This is the body of one heated half of an extendable grill, the half with switch and cord. From its middle, with the table at z = 0: a trough 195 mm wide enters at x = -113, its top at z = 45.5 with 1.5 mm sills, and a 24 mm rail on it reaches z = 51. The rail's spring catches at x = 5 and -95; stop lugs strike at x = -75, y = ±104.5 with 100 N each. A bottom cover meets it at z = 16, screwed there and at (81, ±93). Above, a 218 mm square deck hangs at z = 69.5 on legs at (±40, ±90). Inside are a terminal block (80, 29 and 43) and cable clamps (63, -78) and (70, 78). The end wall takes a 19.2 x 13 mm switch at y = -42, z = 32; the back takes a 10 mm cord guard at x = 70, z = 28. The seam rim reaches 194 °C, and fat may drip in. 60,000 a year.

At 194 °C thermoplastics such as PBT soften or age fast, so the shell is mineral-filled phenolic, injection moulded: pressing a charge in a compression mould would bend the core pins, which are 3.4 mm at the tip and up to 37.5 mm long. It opens downward with a straight pull; only the switch and cord openings need side cores. Walls are 2 mm.

- **Slide:** the roof lies 0.8 mm above the sills. A track in it guides the rail with 0.2 mm a side, and has two grooves for the spring, with 1.2 mm of wall left over them.
- **Stops:** the inner cover bosses also take the lugs, with a small rib beside each.
- **Fat:** the top is sunk into a well with two drain tubes. The wire hole has a collar, and a 1.5 mm upstand reaches inside the deck's edge.
- **Heat:** the deck's legs stand on raised seats, the only contact with the hot top.
- **Cord:** each clamp faces two ribs that kink the cable. Another rib leads the cord's pull into the back wall.

Tall bosses are cored, to keep the section even.

The model, in FreeCAD:

```python
"""Switch shell."""

import FreeCAD as App
import Part
from FreeCAD import Vector
from math import radians, sqrt, tan

UNIT, SEAM = 226, 4
MID = (UNIT + SEAM) / 2
TRAVEL = 100  # each unit
WALL, RIB, PLAY, DRAFT = 2, 1.6, 0.3, 1
TROUGH_W = 194
TROUGH_Z0 = 7
TROUGH_Z1 = 45.5
SIDE_GAP, TOP_GAP = 1, 0.8  # wide, for the mouldings' scatter: only the narrow rails guide
RAIL_W = 24
RAIL_Z = 51
RAIL_PLAY = 0.2
SILL_H = 1.5
SHELL_Z0, SHELL_Z1, SHELL_DRAFT, SHELL_R, SEAM_R = 14, 68, 1.5, 18, 3
ROOF_Z, TRACK_Z = TROUGH_Z1 + SILL_H + TOP_GAP, RAIL_Z + TOP_GAP  # the roof over the trough, and the track in it for the rail
WELL, WELL_R, WELL_Z = 204, 12, ROOF_Z + WALL  # wiring well under the deck
UPSTAND_T, UPSTAND_H, UPSTAND_GAP = 1.2, 1.5, 1.2  # reaches up into the deck's bead without touching it
SEAT_D, SEAT_TOP, SOCKET_DEPTH = 10.6, 54, 1.5  # seats for the deck carriers
DRAIN, DRAIN_D = (96, 82), 3.5  # tubes from the well down through the cover
BOSS_D, PILOT_DEPTH, CLEAR_D, CORE_D = 6.4, 12.5, 3.2, 3.4  # for 2.9 mm thread-forming screws
SHELL_PILOT_D, SHELL_THINNEST = 2.6, 1.2  # phenolic takes a wider pilot; its thinnest wall lies over the detent grooves
SWITCH_Y, SWITCH_Z, SWITCH_CUT = -42, 32, (13, 19.2)  # rocker cut-out 19.2 x 13 in the end wall, beside where the hand pushes
CORD_X, CORD_Z, CORD_D, GUARD_D = 70, 28, 7, 10  # cord entry in the back wall
CLAMP_PITCH = 15
SADDLE = 6
GRIP = 5
TOOTH_H = 1.5
LINK_CLAMP = (63, -78, 90)
CORD_CLAMP = (CORD_X, 78, 0)
BLOCK_X, BLOCK_Y, BLOCK_Z, POLE_PITCH = 80, 36, 39, 14  # terminal block
WIRE_HOLE, WIRE_HOLE_D = (60, BLOCK_Y), 12  # in a collar as high as the seats
COVER_Z1 = SHELL_Z0 + WALL
INNER_FOOT = (-75, 104.5)
OUTER_FOOT = (81, 93)
FOOT_BORE = 6.6
LEAF_W = 16
ARM_ANGLE = 12
TAIL_ANGLE = 35
LEAF_NOSE = 120
GROOVE = 1.6
DECK = 218
DECK_R = 17
CARRIER_Y = 90
CARRIER_LEG = 40
SIDES = (-1, 1)
UP = Vector(0, 0, 1)


def slope(angle):
    return tan(radians(angle))


def pair(x, y):
    return [(x, -y), (x, y)]


def four(x, y):
    return pair(-x, y) + pair(x, y)


def rounded(width, radii, z0, z1, angle=0):
    """A square at z0 with rounded corners (radii at +x and at -x), drawn up to z1 and narrowing on the way."""
    right, left = radii
    rims = []
    for z, inset in (z0, 0), (z1, (z1 - z0) * slope(angle)):
        corners = []
        for turn, r in (0, right), (90, left), (180, left), (270, right):
            rotation = App.Rotation(UP, turn)
            c = width / 2 - r
            radius = r - inset
            middle = c + radius * sqrt(0.5)
            arc = (c + radius, c), (middle, middle), (c, c + radius)
            corners.append([rotation.multVec(Vector(x, y, z)) for x, y in arc])
        edges = []
        for i in range(4):
            edges.append(Part.makeLine(corners[i - 1][2], corners[i][0]))
            edges.append(Part.Arc(*corners[i]).toShape())
        rims.append(Part.Wire(edges))
    return Part.makeLoft(rims, True, True)


def widening(x, y, z0, z1, angle=DRAFT, at=(0, 0)):
    """A rectangle at z0, drawn to z1 and widening on the way (narrowing if the angle is negative)."""
    height = abs(z1 - z0)
    grow = height * slope(angle)
    body = Part.makeWedge(
        -x / 2, 0, -y / 2, -y / 2 - grow, -x / 2 - grow, x / 2, height, y / 2, y / 2 + grow, x / 2 + grow
    )
    body.rotate(Vector(0, 0, 0), Vector(1, 0, 0), 90 if z1 > z0 else -90)
    body.translate(Vector(at[0], at[1], z0))
    return body


def peg(d, tip, root, angle=0.5):
    """A boss or core pin, d across at its tip."""
    height = abs(root - tip)
    return Part.makeCone(
        d / 2, d / 2 + height * slope(angle), height, Vector(0, 0, tip), Vector(0, 0, 1 if root > tip else -1)
    )


def boss(tip, root):
    """A screw boss with its pilot hole."""
    depth = min(PILOT_DEPTH, root - tip)
    return peg(BOSS_D, tip, root).cut(peg(SHELL_PILOT_D - 0.2, tip + depth, tip))


def core(tip, back):
    """Hollows a tall boss from the face at its back."""
    return peg(CORE_D, tip + PILOT_DEPTH + WALL, back)


def spread(body, points):
    """A copy of the body at each point."""
    return Part.makeCompound([body.translated(Vector(x, y, 0)) for x, y in points])


def level(part, z):
    return [e for e in part.Edges if abs(e.CenterOfMass.z - z) < 0.01]


def shell_block(inset, z1):
    return rounded(UNIT - 2 * inset, (SHELL_R - inset, SEAM_R - inset / 2), SHELL_Z0, z1, SHELL_DRAFT)


def well(inset, z0, z1):
    return rounded(WELL - 2 * inset, (WELL_R - inset, WELL_R - inset), z0, z1, -DRAFT)


CARRIER_LEGS = four(CARRIER_LEG, CARRIER_Y)
LEG_Z = SEAT_TOP - SOCKET_DEPTH
DRAIN_TUBE = DRAIN_D + 2 * RIB


def shell_form():
    """The shell as seen from above, with the well sunk in."""
    form = shell_block(0, SHELL_Z1)
    form = form.makeFillet(1.2, level(form, SHELL_Z1))
    form = form.cut(well(WALL, WELL_Z, SHELL_Z1))
    form = form.makeFillet(1, level(form, WELL_Z))
    # In the well: the ridge over the track, seats for the carriers, and the wire hole's collar
    form = form.fuse(widening(WELL, RAIL_W + 2 * (RAIL_PLAY + WALL), TRACK_Z + GROOVE + SHELL_THINNEST, WELL_Z))
    form = form.fuse(spread(peg(SEAT_D, SEAT_TOP, WELL_Z, DRAFT), CARRIER_LEGS))
    form = form.cut(spread(peg(BOSS_D + PLAY, LEG_Z, SEAT_TOP, 10), CARRIER_LEGS))
    form = form.fuse(spread(peg(WIRE_HOLE_D + 2 * RIB, SEAT_TOP, WELL_Z, DRAFT), [WIRE_HOLE]))
    return form.cut(spread(peg(WIRE_HOLE_D, ROOF_Z, SEAT_TOP), [WIRE_HOLE]))


def on_wall(along, z, turn):
    """A placement on the shell's leaning outside, z pointing out: the end wall (turn 0) or the back (turn 90)."""
    lean = App.Rotation(Vector(0, 1, 0), 90 - SHELL_DRAFT) * App.Rotation(UP, 90)
    spot = Vector(UNIT / 2 - (z - SHELL_Z0) * slope(SHELL_DRAFT), along, z)
    return App.Placement(Vector(0, 0, 0), App.Rotation(UP, turn)) * App.Placement(spot, lean)


CLAMP_Z = CORD_Z - CORD_D / 2
BLOCK_SCREWS = [(BLOCK_X, BLOCK_Y + s * POLE_PITCH / 2) for s in SIDES]


def add_saddle(part, x, y, turn, roof):
    """Two bosses for a cable clamp, and the two ribs that it kinks the cable between, hanging from a wall at z = roof."""

    def place(bodies):
        return bodies.rotated(Vector(0, 0, 0), UP, turn).translated(Vector(x, y, 0))

    screws = [(s * CLAMP_PITCH / 2, 0) for s in SIDES]
    rib = widening(CLAMP_PITCH, RIB, CLAMP_Z + TOOTH_H + GRIP, roof, 0.5)
    part = part.fuse(place(spread(rib, [(0, s * SADDLE / 2) for s in SIDES])))
    part = part.fuse(place(spread(boss(CLAMP_Z, roof), screws)))
    return part.cut(place(spread(core(CLAMP_Z, roof + WALL), screws)))


def shell(clamps):
    """What both shells share, drawn for the right one."""
    ceiling = SHELL_Z1 - WALL
    room = shell_block(WALL, ceiling).cut(well(0, ROOF_Z, ceiling))
    part = shell_form().cut(room)
    part = part.makeFillet(0.5, level(part, ceiling))
    part = part.makeFillet(1.2, [e for e in level(part, ROOF_Z) if e.Length > 100])

    # upstand, against what runs under the deck's edge
    outer, inner = [
        rounded(DECK - 2 * inset, (DECK_R - inset, DECK_R - inset), SHELL_Z1, SHELL_Z1 + UPSTAND_H)
        for inset in (UPSTAND_GAP, UPSTAND_GAP + UPSTAND_T)
    ]
    part = part.fuse(outer.cut(inner))

    # Opening for the trough, track for its rail, and the detent grooves for shut and open
    opening = TROUGH_W + 2 * (SIDE_GAP + (TROUGH_Z1 - TROUGH_Z0) * slope(DRAFT))
    part = part.cut(widening(12, opening, ROOF_Z, SHELL_Z0, 0.5, (-UNIT / 2, 0)))
    part = part.cut(widening(UNIT, RAIL_W + 2 * RAIL_PLAY, ROOF_Z, TRACK_Z, -0.5, (-3 * WALL, 0)))
    y = LEAF_W / 2 + 2
    start = Vector(-GROOVE / slope(TAIL_ANGLE), -y, 0)
    profile = Part.makePolygon([start, Vector(GROOVE / slope(ARM_ANGLE), -y, 0), Vector(0, -y, GROOVE), start])
    groove = Part.Face(profile).extrude(Vector(0, 2 * y, 0))
    for x in (0, TRAVEL):
        part = part.cut(groove.translated(Vector(LEAF_NOSE - MID - x, 0, TRACK_Z)))

    # Bosses for the cover, cored from above; the inner two are also the stops of the slide
    for foot, root, top in (INNER_FOOT, ceiling, SHELL_Z1), (OUTER_FOOT, ROOF_Z, WELL_Z):
        part = part.fuse(spread(boss(COVER_Z1, root), pair(*foot)))
        part = part.cut(spread(core(COVER_Z1, top), pair(*foot)))
    for at in pair(INNER_FOOT[0], INNER_FOOT[1] + 4.7):
        part = part.fuse(widening(1.2, 4.4, COVER_Z1 + 1, ceiling, 0.5, at).common(room))

    # Saddles for the cables, bosses for the terminal block, drain tubes, and sunk seats for the carriers' screws
    for clamp in clamps:
        part = add_saddle(part, *clamp, ROOF_Z)
    part = part.fuse(spread(boss(BLOCK_Z, ROOF_Z), BLOCK_SCREWS))
    part = part.fuse(spread(peg(DRAIN_TUBE, SHELL_Z0, ROOF_Z), pair(*DRAIN)))
    part = part.cut(spread(peg(DRAIN_D, SHELL_Z0, WELL_Z), pair(*DRAIN)))
    part = part.cut(spread(peg(FOOT_BORE, LEG_Z - WALL, ROOF_Z), CARRIER_LEGS))
    part = part.cut(spread(peg(CLEAR_D, LEG_Z, LEG_Z - WALL), CARRIER_LEGS))
    return part.removeSplitter()


front, back, z = CORD_CLAMP[1] + SADDLE / 2, UNIT / 2 - WALL, CORD_Z + GUARD_D / 2 + WALL
part = shell([LINK_CLAMP, CORD_CLAMP])

# A rib above the cord leads its pull from the saddle into the back wall
rib = widening(RIB, back - front, z, SHELL_Z1 - WALL, 0.5, (CORD_X, (back + front) / 2))
rib = rib.cut(well(WALL / 2, ROOF_Z + WALL / 2, SHELL_Z1))  # ends within the well's wall and floor
part = part.fuse(rib)
rib_edges = []
for edge in part.Edges:
    c = edge.CenterOfMass
    if abs(c.x - CORD_X) < RIB and front < c.y < UNIT / 2 and z + 1 < c.z < SHELL_Z1 - WALL - 0.01:
        rib_edges.append(edge)
part = part.makeFillet(RIB / 2, rib_edges)

# The switch cut-out and the hole for the cord guard
depth = 2 * WALL + 0.2
cutout = Part.makeBox(*SWITCH_CUT, depth, Vector(-SWITCH_CUT[0] / 2, -SWITCH_CUT[1] / 2, -depth / 2))
cutout.Placement = on_wall(SWITCH_Y, SWITCH_Z, 0)
part = part.cut(cutout)
guard = Part.makeCylinder(GUARD_D / 2, depth, Vector(0, 0, -depth / 2))
guard.Placement = on_wall(-CORD_X, CORD_Z, 90)
part = part.cut(guard)

result = part
Part.show(result)
```
